A miniature check valve for air, used in the swing damper of a prosthetic knee, needs an end piece that closes its sleeve, holds the spring and limits the ball. Depths are measured from the sleeve's open end, in mm.

- Sleeve: 3.5 bore.
- Ball: 3 diameter. Its top lies at 9.0 when shut, and it should lift by 0.7 to 0.9.
- Spring: 2.5 outside and 2.2 inside diameter, its fixed end at 5.6.
- Air must pass from the ball to the open end through openings no smaller in area than a 1.5 hole, whatever the spring does.
- In half of the valves a needle, tapering from 3 to 0.6 over 5, enters from the open end and must be able to shut a 1.5 opening there.
- Pressure up to 6 bar. The piece is never removed.
- 1,600 a year.

Three steps on one turned piece do three jobs. A land of 3.53 mm, 3 mm long, presses into the sleeve. A neck of 2.6 mm ends at 5.6 mm depth and seats the spring. A post of 1.6 mm goes on inside the spring to 8.2 mm and stops the ball after about 0.8 mm of lift, so the spring is never crushed.

The air passes outside the spring and around the neck, then through a 1.2 mm cross hole into a 1.5 mm hole along the axis. The cross hole opens on both sides, which gives 2.3 mm² against 1.8 mm² for the axial hole. The needle closes that hole's outer rim.

The axial hole is 5 mm deep and stops inside the neck, so the post stays solid. Brass C360 turns cleanly at this size, and the cross hole is drilled in a jig.

The model, in build123d:

```python
"""Valve retainer. Origin on the outer end. The neck seats the spring, and the post stops the ball."""

from math import radians, tan
from build123d import *

PRESS = 0.03  # the land's diameter over the sleeve's bore
BREAK = 0.3
DRILL_POINT = 0.5 / tan(radians(59))  # height of a drill's point for each mm of its diameter
SLEEVE_BORE = 3.5
ORIFICE = 1.5
RETAINER_LAND, RETAINER_NECK_D, RETAINER_NECK, POST_D, POST, WINDOW_D = 3, 2.6, 2.6, 1.6, 2.6, 1.2
WINDOW_AT, RETAINER_DRILLED = 4.1, 5  # the air passes outside the spring and through this cross hole
DOWN = (Align.CENTER, Align.CENTER, Align.MAX)


def across(point, y, side):
    """A place on the cross axis through point (x, z), y from the middle on that side, its z pointing outward."""
    return Location((point[0], side * y, point[1]), (-90 * side, 0, 0))


def half_section(*points):
    """The half section (radius, z) of a round piece, to be revolved about z."""
    with BuildSketch(Plane.XZ) as section:
        with BuildLine():
            Polyline(*points, close=True)
        make_face()
    return section.sketch


def drilled(d, depth):
    """A drilled hole that runs down from the origin and ends in the drill's point."""
    with BuildPart() as hole:
        revolve(half_section((0, 0), (d / 2, 0), (d / 2, -depth), (0, -depth - d * DRILL_POINT)), Axis.Z)
    return hole.part


with BuildPart() as retainer:
    Cylinder((SLEEVE_BORE + PRESS) / 2, RETAINER_LAND, align=DOWN)
    chamfer(retainer.edges().sort_by(Axis.Z)[0], BREAK)
    Cylinder(RETAINER_NECK_D / 2, RETAINER_LAND + RETAINER_NECK, align=DOWN)
    Cylinder(POST_D / 2, RETAINER_LAND + RETAINER_NECK + POST, align=DOWN)
    chamfer(retainer.edges().sort_by(Axis.Z)[0], BREAK)
    add(drilled(ORIFICE, RETAINER_DRILLED), mode=Mode.SUBTRACT)
    with Locations(across((0, -WINDOW_AT), 0, 1)):
        Cylinder(WINDOW_D / 2, SLEEVE_BORE, mode=Mode.SUBTRACT)

result = retainer.part
```
